An inductive sensor has to hang below a shelf and look down at a target that passes once a turn. Design its holder.

Datum is the shelf's underside and the sensor's vertical axis. The sensor is 18 x 18 x 36 mm. Its sensing face must be 75 mm below the shelf. Two M3 screws go through it sideways, 10 mm apart, at 50 mm below the shelf, with nuts on the far side. The shelf has two M4 threads, 10 mm apart, 27 mm outward from the sensor's axis. Inward of the sensor the carousel's hub turns, so stay on the outer side.

The sensor's lead needs a place for a cable tie. The load is only the sensor's 25 g and the jolts of a slide that stops at each end. Dusty, dry air; 300 a year.

An angle from one strip does it: a foot under the shelf and a leg down the sensor's outer side. Laser cutting and one bend need no special tooling at this number.

I use 3 mm steel, 22 mm wide, so the 18 mm sensor is backed over its full width. The load is tiny; the thickness is there to stop the sensor shaking when the slide stops. The leg is 58 mm long, 8 mm past the sensor's screws.

The foot is 26 mm long, with its holes 18 mm from the sensor's back. The bend has a 6 mm inside radius and ends 9 mm from that face, so the 4.5 mm holes stay nearly 7 mm clear and are not pulled oval.

Two slots in the leg, 6 x 3.2 mm at 20 and 38 mm below the shelf, let a cable tie pass through and back round the lead. Zinc plated.

The part in build123d (millimetres):

```python
"""Sensor bracket; z = 0 is the shelf's underside, and x = 0 the sensor's back, 9 mm outward of its axis."""

from build123d import *

CLEAR = {3: 3.4, 4: 4.5, 5: 5.5, 6: 6.6, 8: 9}
FORK_T = 15
DISC_T = 15
HUB_H = 54
DISC_Z = FORK_T
HUB_Z = DISC_Z + DISC_T
SPINDLE_Z, SPINDLE_FLANGE_T, RUNNING_GAP = HUB_Z + HUB_H, 13, 1
HOUSING_H = 74
FLANGE_T = 12
HOUSING_Z = SPINDLE_Z + SPINDLE_FLANGE_T + RUNNING_GAP
GEARBOX_Z = HOUSING_Z + HOUSING_H
PLATE_T = 20
SHELF_TOP = GEARBOX_Z - FLANGE_T
SHELF_Z = SHELF_TOP - PLATE_T
SENSOR_Z = 65
SENSOR_HOLES = 10
SENSOR_HOLE_H = 25
BRACKET_T, BRACKET_R, BRACKET_W, BRACKET_LEG, BRACKET_FOOT, BRACKET_HOLE_X = 3, 6, 22, 58, 26, 18
TIE_SLOT, TIE_DROPS = (6, 3.2), (20, 38)
BRACKET_DROP = SHELF_Z - SENSOR_Z - SENSOR_HOLE_H

with BuildPart() as bracket:
    with BuildSketch(Plane.XZ) as section:
        Polygon((0, 0), (0, -BRACKET_LEG), (BRACKET_T, -BRACKET_LEG), (BRACKET_T, -BRACKET_T), (BRACKET_FOOT, -BRACKET_T), (BRACKET_FOOT, 0), align=None)
        fillet(section.vertices().sort_by_distance((BRACKET_T, -BRACKET_T))[0], BRACKET_R)
        fillet(section.vertices().sort_by_distance((0, 0))[0], BRACKET_R + BRACKET_T)
    extrude(amount=BRACKET_W / 2, both=True)
    with Locations((BRACKET_HOLE_X, 0)), GridLocations(0, SENSOR_HOLES, 1, 2):
        Hole(CLEAR[4] / 2)
    with Locations(Location((0, 0, -BRACKET_DROP), (0, 90, 0))), GridLocations(0, SENSOR_HOLES, 1, 2):
        Hole(CLEAR[3] / 2)
    with BuildSketch(Plane.YZ), Locations([(0, -drop) for drop in TIE_DROPS]):
        SlotOverall(*TIE_SLOT)
    extrude(amount=BRACKET_T, mode=Mode.SUBTRACT)

result = bracket.part
```
